A robot arm stands on this foot, which is screwed to a flat aluminium plate with four M10 screws on a 174 mm circle and located by two 6 mm dowels, 45 mm either side of the axis. With the plate's surface as zero, the foot's top face lies at 79 mm. The arm's first joint is 152 mm in diameter and turns 1 mm above that face, on which its lip seal runs. It enters with a fixed spigot of 138 mm, 14 mm long, which stands on a ledge at 65 mm; the spigot has twelve radial M4 threads 5.25 mm below the top face and a hole for a 3 mm clocking dowel, which the foot holds 65.5 mm from the axis. The arm tilts the foot with up to 420 N m. Its cables come up through a 40 mm hole in the plate, and an M5 earthing screw is needed outside. Cleanroom use, 120 a year.

The foot is round, and at 120 a year a turned part needs no pattern. It is 6061-T6, tumbled and painted; the underside, the socket with its top face, all holes and a patch round the earthing screw are masked, for the fits, the seal and the earth.

In the worst direction 420 N m pulls about 1.4 kN on one M10 screw, which is little. The base is 200 mm across, so that it tips about a wide edge, and a cone leads up to the joint's 152 mm.

The screws stand inside that base. Four pockets, 30 mm wide, are milled down to a 16 mm flange and give room for head and key. Between pocket and bore 15.5 mm of wall remain.

The socket is 138 mm wide and 14 mm deep, with a 5.5 mm wall that takes countersunk M4 heads. A groove 1.5 mm deep outside lets a band cover them. Below it the bore is 125 mm, so the joint has a ledge to stand on, which also takes the dowel, and the cables have room. The floor is 6 mm thick. One of its two dowel holes is round, 6.02 mm wide; the other is a slot 6.05 mm wide and 7 mm long, along the line through both dowels. On dowels of up to 6.012 mm two round holes would leave only 0.008 mm for errors of spacing in plate and foot, less than milling surely holds; the slot leaves 0.49 mm either way.

The part in FreeCAD (millimetres):

```python
"""Arm foot."""

import FreeCAD as App
import Part
from FreeCAD import Vector

CLEAR = {2.5: 2.9, 3: 3.4, 4: 4.5, 5: 5.5, 6: 6.6, 8: 9, 10: 11}  # clearance holes
SUNK = 2.24  # ISO 10642: head diameter over thread
DOWEL_SLIP = 6.02
DOWEL_SLOT = (7, 6.05)  # length and width; for the second dowel, which only keeps the foot from turning
PIN_PRESS = 2.97
PIN_DEEP = 5
PIN_LAND = 6.5
RISER_D = 40

SPIGOT = 14
BAND_T = 1.5

# The large joint, which stands on the foot
R = 76  # housing
SEAT = 68  # the reducer's flange lies here
LIP = 5.5  # wall of a socket
RIM_SCREW = 4  # thread of the twelve radial screws of a socket
GEAR_FLANGE_T, GEAR_SCREW = 11, 5
FRONT = SEAT + GEAR_FLANGE_T + GEAR_SCREW + 1  # end of the gap seal's body
FACE = FRONT + 1  # face of the next link's socket
SCREW_Z = RIM_SCREW + 1.25  # of the radial screws, from a socket's face
BAND_W = 2 * SCREW_Z + 1
BAND_R = R - BAND_T  # seat of the band
SOCKET_R = BAND_R - LIP

SHOULDER_H = 165
FOOT_H, FOOT_R, FOOT_FLANGE, FOOT_BOLT_R, FOOT_POCKET = SHOULDER_H - FACE, 100, 16, 87, (30, 78, 8)  # the pockets: width, inner wall, corners
FOOT_CONE, EARTH_SCREW = ((FOOT_R, 26), (R, FOOT_H - BAND_W - 2)), (-71, 0.3)  # angle, and share of the way up the cone
FOOT_FLOOR, FOOT_DOWELS = 6, [(-45, 0), (45, 0)]
X, Y, Z = Vector(1, 0, 0), Vector(0, 1, 0), Vector(0, 0, 1)
TO_X = App.Rotation(Y, 90)


def circle(r, count, z, start=0, turn=App.Rotation()):
    """Places on a bolt circle; with turn=TO_X they look outward."""
    return [App.Placement(Vector(), App.Rotation(Z, start + k * 360 / count)) * App.Placement(Vector(r, 0, z), turn)
            for k in range(count)]


def placed(tool, places):
    return [tool.transformed(p.toMatrix()) for p in places]


def holes(d, depth, places):
    """A hole at each place, against its z. Tapped holes are drawn at the thread's diameter."""
    return placed(Part.makeCylinder(d / 2, depth + 1, Vector(0, 0, -depth)), places)


def turned(points):
    """A round piece from its half section (r, z)."""
    corners = [Vector(r, 0, z) for r, z in points]
    return Part.Face(Part.makePolygon(corners + corners[:1])).revolve(Vector(), Z, 360)


def countersunk(d, head, depth, places):
    """Holes with a countersink of 90 degrees."""
    tool = turned([(0, 0.2), (head / 2 + 0.2, 0.2), (d / 2, (d - head) / 2), (d / 2, -depth), (0, -depth)])
    return placed(tool, places)


def sunk_holes(m, depth, places):
    return countersunk(CLEAR[m], SUNK * m, depth, places)


def rim_screws(r, z):
    """Where the radial screws of a socket stand."""
    return circle(r, 12, z, 15, TO_X)


def clock_pin(z):
    """Where the dowel stands that lets a spigot into its socket one way only"""
    return App.Placement(Vector(PIN_LAND - 3 - SOCKET_R, 0, z), App.Rotation())


def socket(z):
    """The female end of a link, its face at `z`: a bore with a lead-in, the band's seat, countersunk radial holes and the dowel's hole."""
    r, seat, out = SOCKET_R, BAND_R, R + 2
    return [
        turned([(0, z + 1), (r + 1.6, z + 1), (r, z - 0.6), (r, z - SPIGOT), (0, z - SPIGOT)]),
        turned([(seat, z + 1), (out, z + 1), (out, z + 0.2 - BAND_W), (seat, z + 0.2 - BAND_W)]),
        *sunk_holes(RIM_SCREW, LIP + 0.5, rim_screws(seat, z - SCREW_Z)),
        *holes(PIN_PRESS, PIN_DEEP, [clock_pin(z - SPIGOT)]),
    ]


def foot_bolts(z):
    return circle(FOOT_BOLT_R, 4, z, 45)


def earth_screw():
    low, high = (Vector(r, 0, z) for r, z in FOOT_CONE)
    outward = App.Rotation(Z, Y.cross(high - low))
    return App.Placement(Vector(), App.Rotation(Z, EARTH_SCREW[0])) * App.Placement(low + (high - low) * EARTH_SCREW[1], outward)


def pockets():
    width, wall, corner = FOOT_POCKET
    box = Part.makeBox(40, width, FOOT_H, Vector(wall, -width / 2, FOOT_FLANGE))
    upright = [e for e in box.Edges if abs(e.Length - FOOT_H) < 1e-6]
    return placed(box.makeFillet(corner, upright), circle(0, 4, 0, 45))


def dowel_slot():
    x, y = FOOT_DOWELS[1]
    r = DOWEL_SLOT[1] / 2
    half = DOWEL_SLOT[0] / 2 - r
    a, b = Vector(x - half, y - r, 0), Vector(x + half, y - r, 0)
    c, d = Vector(x + half, y + r, 0), Vector(x - half, y + r, 0)
    wire = Part.Wire([
        Part.LineSegment(a, b).toShape(),
        Part.Arc(b, Vector(x + half + r, y, 0), c).toShape(),
        Part.LineSegment(c, d).toShape(),
        Part.Arc(d, Vector(x - half - r, y, 0), a).toShape(),
    ])
    return Part.Face(wire).extrude(Vector(0, 0, FOOT_FLOOR))


def make_foot():
    bore = SOCKET_R - PIN_LAND
    foot = turned([(RISER_D / 2, 0), (FOOT_R, 0), *FOOT_CONE, (R, FOOT_H), (bore, FOOT_H), (bore, FOOT_FLOOR), (RISER_D / 2, FOOT_FLOOR)])
    tools = socket(FOOT_H)
    tools += pockets()
    tools += holes(5, 12, [earth_screw()])
    tools += holes(CLEAR[10], FOOT_FLANGE, foot_bolts(FOOT_FLANGE))
    tools += holes(DOWEL_SLIP, FOOT_FLOOR, [App.Placement(Vector(*FOOT_DOWELS[0], FOOT_FLOOR), App.Rotation())])
    tools.append(dowel_slot())  # along the line through both dowels, so that it takes up errors of their spacing
    for tool in tools:
        foot = foot.cut(tool)
    return foot.removeSplitter()


result = make_foot()
Part.show(result)
```
